Ten places on a sewer crawler's lift and lowering bail need the same removable pivot, so 1,000 a year are wanted. At each, a 12 mm thick eye swings beside a flat face that has an M8 thread at least 12 mm deep. Most eyes hold a polymer bush of 10 mm bore, whose 0.9 mm flange lies against that face. The worst eye pulls sideways with 1,000 N at the middle of its thickness, 7 mm from the face. Other links pass 16 mm from the face, and nothing may reach them. The joint swings slowly, in sewage and grit, and must not clamp the eye.

The eye must turn while the pivot stays tight, so this is a shoulder screw. Its 9.94 mm shank is 13.2 mm long, against 12.9 mm of eye and flange, which leaves 0.3 mm of play. The 17 mm head is only 2.4 mm thick and ends 15.6 mm from the face, inside the 16 mm allowed. A 5 mm hexagon socket sinks into the shank for grip.

It is turned from stainless 303, with shank and thread in one chucking so that the shoulder seats square.

The weak section is the 6.3 mm neck behind the thread. It ends 2 mm below the face, so the load makes 1,000 × 9 = 9 N m there, which on the neck alone would be 367 MPa. The screw must therefore be tight enough to keep its shoulder pressed on the face, and threadlocker keeps it so. The shoulder bears on a ring from 8 to 9.64 mm in diameter, and the load's 1,000 × 7 = 7 N m at the face lifts one edge of it if the screw clamps with less than 3.4 kN. Tighten it to 7.5 N m: at a torque factor of 0.2 that gives about 4.7 kN, and still 3.5 kN when friction takes a quarter of it. The neck then bears 150 MPa of tension, or about 210 MPa with the twist of tightening, where 303 yields at some 240 MPa.

The model, in CadQuery:

```python
"""Pivot screw."""

import cadquery as cq

LINK_T = 12

PIVOT_SHANK = [(0, -11), (3.2, -11), (4, -10.2), (4, -2), (3.15, -2), (3.15, 0), (4.82, 0), (4.97, 0.15), (4.97, LINK_T + 1.2)]

neck = LINK_T + 1.2
head = [(8.5, neck), (8.5, neck + 1.7), (7.8, neck + 2.4), (0, neck + 2.4)]

hexagon = (
    cq.Workplane("XY", origin=(0, 0, neck - 2))
    .polygon(6, 5, circumscribed=True)
    .extrude(4.4)
    .rotate((0, 0, 0), (0, 0, 1), 30)
)
hole = cq.Workplane("XY", origin=(0, 0, neck)).circle(5 / 2).extrude(-3)

screw = (
    cq.Workplane("XZ")
    .polyline(PIVOT_SHANK + head)
    .close()
    .revolve(360, (0, 0, 0), (0, 1, 0))
    .cut(hexagon)
    .cut(hole)
)

result = screw
```
